- Triggers an inductive sensor as a vertical aluminium beam slides past at up to 1.34 m/s.
- Datum: the beam's flat back. M12 sensors with a 4 mm range look at it, their faces 11.5 mm away.
- Two sensors sit side by side, 24 mm apart; each must see only its own flags.
- A raised land on the beam starts 12 mm from the second sensor's centre line.
- A drive pinion's end passes over the first sensor's line, 13.5 mm from the beam.
- The longest signal must hold over 43 mm of travel without a break.
- Oil mist and release agent. 150 pieces a year.

An inductive sensor sees steel best, and the beam is aluminium, so the flag is S235. It is sawn from flat bar of 15.9 × 9.5 mm and needs no milling.

The bar's thickness brings its face within 2 mm of the sensor, half the 4 mm range. It also passes 4 mm under the pinion's end. A raised screw head would eat into both gaps, so the two M5 screws, 28 mm apart, are countersunk.

The width reaches 7.9 mm either side of centre. That leaves 4 mm to the land and 10 mm to the edge of the neighbouring sensor.

A length of 50 mm covers the 43 mm signal with 7 mm to spare. At full speed it still gives 50 / 1,340 = 37 ms. The steel is blackened.

The part in FreeCAD (millimetres):

```python
"""Sensor flag, drawn lying down: z = 0 is the beam's back, z points to the sensor, and the beam slides along y."""

import FreeCAD as App
import Part
from FreeCAD import Vector

CLEAR = {5: 5.5}

FLAG_L, FLAG_W, FLAG_T, FLAG_SCREWS = 50, 15.875, 9.525, [(0, -14), (0, 14)]


def countersunk(shape, places, d, depth):
    """For an ISO 10642 screw, whose head is 2.24 d across."""
    r = CLEAR[d] / 2
    size = (2.24 * d - CLEAR[d]) / 2
    for place in places:
        shape = shape.cut(Part.makeCylinder(r, depth, place - Vector(0, 0, depth)))
        # A 90 degree mouth on a hole of that diameter.
        shape = shape.cut(Part.makeCone(r, r + size, size, place - Vector(0, 0, size)))
    return shape


flag = Part.makeBox(FLAG_W, FLAG_L, FLAG_T, Vector(-FLAG_W / 2, -FLAG_L / 2, 0))
flag = countersunk(flag, [Vector(x, y, FLAG_T) for x, y in FLAG_SCREWS], 5, FLAG_T)

result = flag.removeSplitter()
Part.show(result)
```
